The lower half of an exoskeleton's left thigh houses the knee drive. Datum: knee axis and outer face; heights go up the thigh.

- Reducer on the outer face: 84 mm spigot, 1.5 deep, twelve M4 screws on a 76 mm circle. They come from the motor plate inside: 88 mm flange, its seat 5 mm behind the face, with a 65 mm spigot through to the reducer.
- Stop lug: 8.4 mm wide, radius 51, 4.5 deep, 42.5° forward of the shank, travel 106°, ending on 9 mm rubber buffers.
- Motor: 90 mm across, reaching 34 behind the face. Driver board: 88 x 96 mm, holes 78 x 86, centred at 156.
- Angle sensor: 14 x 8 mm head through the plate at radius 57, 30° forward of straight up, with two M2 screws 22 apart.
- Thigh cuff's bracket, on the inside: two M5 screws at 92, 36 either side; up to 500 N at the cuff.
- Cover, on the inside: five M3 screws, two 37.5 below the axis and 37.5 either side, one at 62 and 53 forward, two at 241 and 53 either side.
- Upper thigh, lapping the outer face: M5 threads and four M5 screws, all 52.5 mm either side; length set in 10 mm steps over 100 mm.
- A bracket above 200 mm leaves 33 mm behind the face, 3 of them for a cover. Nothing may pass 270.
- The shank folds up behind the knee.

Peak torque 90 N·m. 20 a year.

Drive, board and length setting all need one stiff body, so this is a tub milled from a single piece of 7075-T6. A 10 mm plate carries the load; 3 mm walls behind it bring the depth to 29.5 mm, which with its cover passes under the bracket. The motor stands 4.5 mm out of the tub, so the cover must bulge over it.

Reducer and motor plate clamp a 3.5 mm web between them, so one ring of twelve screws holds both. A curved groove, 9 mm wide and 5 deep, takes the stop lug and buffers.

Rows of M5 threads run up both edges at 10 mm pitch, from 77 to 227 mm. Two lugs at 257 mm add screws into the upper thigh's own rows. Taken as a couple across the 105 mm between rows, 90 N·m is 860 N a side, shared by three screws.

Between the rows the plate is pocketed to 3 mm to save weight. The rear edge has an R14 notch for the folded shank, and the top wall is open for the cable.

The part in build123d (millimetres):

```python
"""Lower thigh left. A tub for knee motor and driver, open to the wearer, with a row of holes on each rail.
Z is the knee axis, with Z = 0 on the outer face; -Y goes up the thigh and +X forward."""

import math
from build123d import *

PITCH = 10  # of all adjusting holes
HIP_RANGE = (-25, 110)
KNEE_RANGE = (0, 106)
CLEARANCE = {2: 2.4, 3: 3.4, 4: 4.5, 5: 5.5, 6: 6.6}  # ISO 273 medium
LEAD_IN, FINE_LEAD_IN = 0.5, 0.3
WALL = 3
JOINT_R, PLATE = 60, 10
SPLINE_D, SPLINE_BORE, SPLINE_Z, SPLINE_PCD, GEAR_BOLTS = 84, 65, -1.5, 76, 12  # size 25 strain wave reducer, input side
MOTOR_FLANGE = 88
MOTOR_FLANGE_Z = (-8, -5)
STOP_R = 51
STOP_ANGLE = sum(HIP_RANGE) / 2
LUG_WIDTH = 8.4
LUG_ARC = 3
BUFFER_D = 9
STOP_DEPTH = 5
RUN_OUT = 1
HEAD_R = 57
HEAD_ANGLE = 30
HEAD_SIZE = (14, 8)
HEAD_SCREWS = 22
DRIVER_HOLES = (78, 86)
BOSS_D = 7
BOSS_HIGH = 3
ROW_X = 52.5
RAIL_X = 45
LOWER_ROW = range(77, 228, PITCH)
LOWER_LENGTH, LOWER_DEPTH, LUG_Y, NOTCH_ANGLE, NOTCH_R, POCKET_DEPTH = 248, 29.5, 257, 225, 14, 7
RAIL_HOLES, RAIL_HOLE_D = [(48.5, -82), (-48.5, -82)], 2.5
KNEE_DRIVER_Y = -156
INNER_SCREWS = [(37.5, 37.5), (-37.5, 37.5), (53, -62), (53, -241), (-53, -241)]
MOUNT_POSTS = [(36, -92), (-36, -92)]
UP, DOWN = (0, 0, 1), (0, 0, -1)


def sin(angle):
    return math.sin(math.radians(angle))


def cos(angle):
    return math.cos(math.radians(angle))


def polar(r, angle):
    return r * cos(angle), r * sin(angle)


def circle_of(pcd, count, start=0):
    return [polar(pcd / 2, start + k * 360 / count) for k in range(count)]


def grid(size, y=0):
    return [(a * size[0] / 2, y + b * size[1] / 2) for a in (-1, 1) for b in (-1, 1)]


def at(spots, z, dy=0):
    return [(x, y + dy, z) for x, y in spots]


def level(z):
    return Plane.XY.offset(z)


def facing(spot, out):
    return Location(Plane(spot, z_dir=out))


def corners(sketch):
    """The vertices of a sketch where two edges meet at an angle."""
    def ways(vertex):
        return [e.tangent_at(t) for e in sketch.edges() for t in (0, 1) if (e.position_at(t) - Vector(vertex)).length < 1e-5]
    return ShapeList(v for v in sketch.vertices() if abs(ways(v)[0].dot(ways(v)[1])) < 0.999)


def layer(sketch, z0, z1, mode=Mode.ADD):
    extrude(sketch.moved(Pos(0, 0, z0)), amount=z1 - z0, dir=UP, mode=mode)


def pocket(sketch, z0, z1):
    layer(sketch, z0, z1, Mode.SUBTRACT)


def discs(d, spots=((0, 0),)):
    with BuildSketch() as sketch:
        with Locations(*spots):
            Circle(d / 2)
    return sketch.sketch


def panel(x0, x1, y0, y1, r=0):
    with BuildSketch() as sketch:
        with Locations(((x0 + x1) / 2, (y0 + y1) / 2)):
            RectangleRounded(abs(x1 - x0), abs(y1 - y0), r) if r else Rectangle(abs(x1 - x0), abs(y1 - y0))
    return sketch.sketch


def centred(width, height, r=0, y=0):
    return panel(-width / 2, width / 2, y - height / 2, y + height / 2, r)


def slot(a, b, width):
    with BuildSketch() as sketch:
        SlotCenterPoint(((a[0] + b[0]) / 2, (a[1] + b[1]) / 2), b, width)
    return sketch.sketch


def arc_slot(r, start, end, width):
    with BuildSketch() as sketch:
        with BuildLine(mode=Mode.PRIVATE) as path:
            CenterArc((0, 0), r, start, end - start)
        SlotArc(path.edge(), width)
    return sketch.sketch


def polygon(points):
    with BuildSketch() as sketch:
        with BuildLine():
            Polyline(points, close=True)
        make_face()
    return sketch.sketch


def spin(profile, mode=Mode.ADD):
    """Revolves a profile of (radius, z) about Z."""
    revolve(polygon(profile).moved(Rot(90, 0, 0)), Axis.Z, mode=mode)


def holes(spots, out, d, depth, head=()):
    """Holes that enter at the spots, against the direction out; head is the mouth's profile of (radius, z)."""
    with BuildPart(mode=Mode.PRIVATE) as tool:
        spin([(0, 0), *(head or [(d / 2, 0)]), (d / 2, -depth), (0, -depth)])
    with Locations(*[facing(spot, out) for spot in spots]):
        add(tool.part, mode=Mode.SUBTRACT)


def clear_holes(spots, out, m, depth):
    holes(spots, out, CLEARANCE[m], depth)


def seat(spots, out, d, depth, lead_in=LEAD_IN):
    """A bore with its lead-in."""
    holes(spots, out, d, depth, [(d / 2 + lead_in, 0), (d / 2, -lead_in)])


SPLINE_BOLTS = circle_of(SPLINE_PCD, GEAR_BOLTS)
BUFFER_REACH = LUG_ARC / 2 + RUN_OUT + math.degrees((LUG_WIDTH + BUFFER_D) / 2 / STOP_R)  # from the lug's middle at a limit to the buffer's
HEAD_PLACE = Rot(0, 0, HEAD_ANGLE) * Pos(0, -HEAD_R)
HEAD_HOLES = [(-HEAD_SCREWS / 2, 0), (HEAD_SCREWS / 2, 0)]


def groove_ends(limits):
    """The angles of the two buffers, for a joint with those limits.
    Hips and knees share one kind of stop ring, so the middle of the hip's range sets the lug's angle here too."""
    return 90 - STOP_ANGLE + limits[0] - BUFFER_REACH, 90 - STOP_ANGLE + limits[1] + BUFFER_REACH


def drive_seat(limits):
    """Cuts the seats of reducer, motor plate and angle sensor, and the stop groove, into a thigh piece."""
    seat([(0, 0, 0)], UP, SPLINE_D, -SPLINE_Z, FINE_LEAD_IN)
    holes([(0, 0, -PLATE)], DOWN, MOTOR_FLANGE + 1, PLATE + MOTOR_FLANGE_Z[1])
    seat([(0, 0, MOTOR_FLANGE_Z[1])], DOWN, SPLINE_BORE + 0.4, PLATE / 2)
    clear_holes(at(SPLINE_BOLTS, SPLINE_Z), UP, 4, PLATE / 2)
    pocket(arc_slot(STOP_R, *groove_ends(limits), BUFFER_D), -STOP_DEPTH, 0)
    pocket(centred(HEAD_SIZE[0] + 0.4, HEAD_SIZE[1] + 0.4, 3.2).moved(HEAD_PLACE), -PLATE, 0)
    holes([(HEAD_PLACE * Pos(x, y, -PLATE)).position for x, y in HEAD_HOLES], DOWN, 2, 7)


def driver_bosses(y):
    layer(discs(BOSS_D, grid(DRIVER_HOLES, y)), -PLATE - BOSS_HIGH, -PLATE)
    holes(at(grid(DRIVER_HOLES, y), -PLATE - BOSS_HIGH), DOWN, 3, PLATE)


def lower_thigh_outline():
    """Round at the knee, and notched at the back for the bent shank."""
    with BuildSketch() as outline:
        with BuildLine():
            knee = CenterArc((0, 0), JOINT_R, 0, NOTCH_ANGLE)
            notch = JernArc(knee @ 1, knee % 1, NOTCH_R, -120)
            heel = notch @ 1 + notch % 1 * ((-JOINT_R - (notch @ 1).X) / (notch % 1).X)
            Polyline(notch @ 1, heel, (-JOINT_R, -LOWER_LENGTH), (JOINT_R, -LOWER_LENGTH), knee @ 0)
        make_face()
        fillet(corners(outline.sketch_local).sort_by(Axis.Y)[-1], 6.2)
        fillet(corners(outline.sketch_local), 4)
    return outline.sketch


with BuildPart() as part:
    with BuildSketch(level(-PLATE)) as plate:
        add(lower_thigh_outline())
        for s in (1, -1):
            add(slot((s * ROW_X, -LUG_Y), (s * ROW_X, 20 - LUG_Y), 2 * (JOINT_R - ROW_X)))
        fillet(corners(plate.sketch_local), 4.2)
    extrude(amount=PLATE)
    layer(lower_thigh_outline(), -LOWER_DEPTH, -PLATE)
    with BuildSketch(level(-LOWER_DEPTH)) as room:
        add(lower_thigh_outline())
        offset(amount=-WALL)
        for x, y in INNER_SCREWS:
            if y < -LOWER_ROW[-1]:
                add(panel(x - math.copysign(5, x), 2 * x, y + 5, y - 20), mode=Mode.SUBTRACT)
            else:
                add(slot((x, y), (2 * x, 2 * y if y > 0 else y), 8), mode=Mode.SUBTRACT)
        add(discs(12, MOUNT_POSTS), mode=Mode.SUBTRACT)
        fillet(corners(room.sketch_local), 3.2)
    extrude(amount=LOWER_DEPTH - PLATE, mode=Mode.SUBTRACT)
    pocket(centred(22, 4 * WALL, y=-LOWER_LENGTH), -LOWER_DEPTH, 13 - LOWER_DEPTH)  # way of the knee cable
    pocket(panel(-RAIL_X, RAIL_X, 8 - LOWER_LENGTH, -80, 6), -POCKET_DEPTH, 0)
    drive_seat(KNEE_RANGE)
    driver_bosses(KNEE_DRIVER_Y)
    holes([(s * ROW_X, -y, 0) for s in (1, -1) for y in LOWER_ROW], UP, 5, PLATE)
    clear_holes([(s * ROW_X, -LUG_Y, 0) for s in (1, -1)], UP, 5, PLATE)
    holes(at(RAIL_HOLES, 0), UP, RAIL_HOLE_D, PLATE)
    holes(at(INNER_SCREWS, -LOWER_DEPTH), DOWN, 3, 10)
    holes(at(MOUNT_POSTS, -LOWER_DEPTH), DOWN, 5, 14)

result = part.part
```
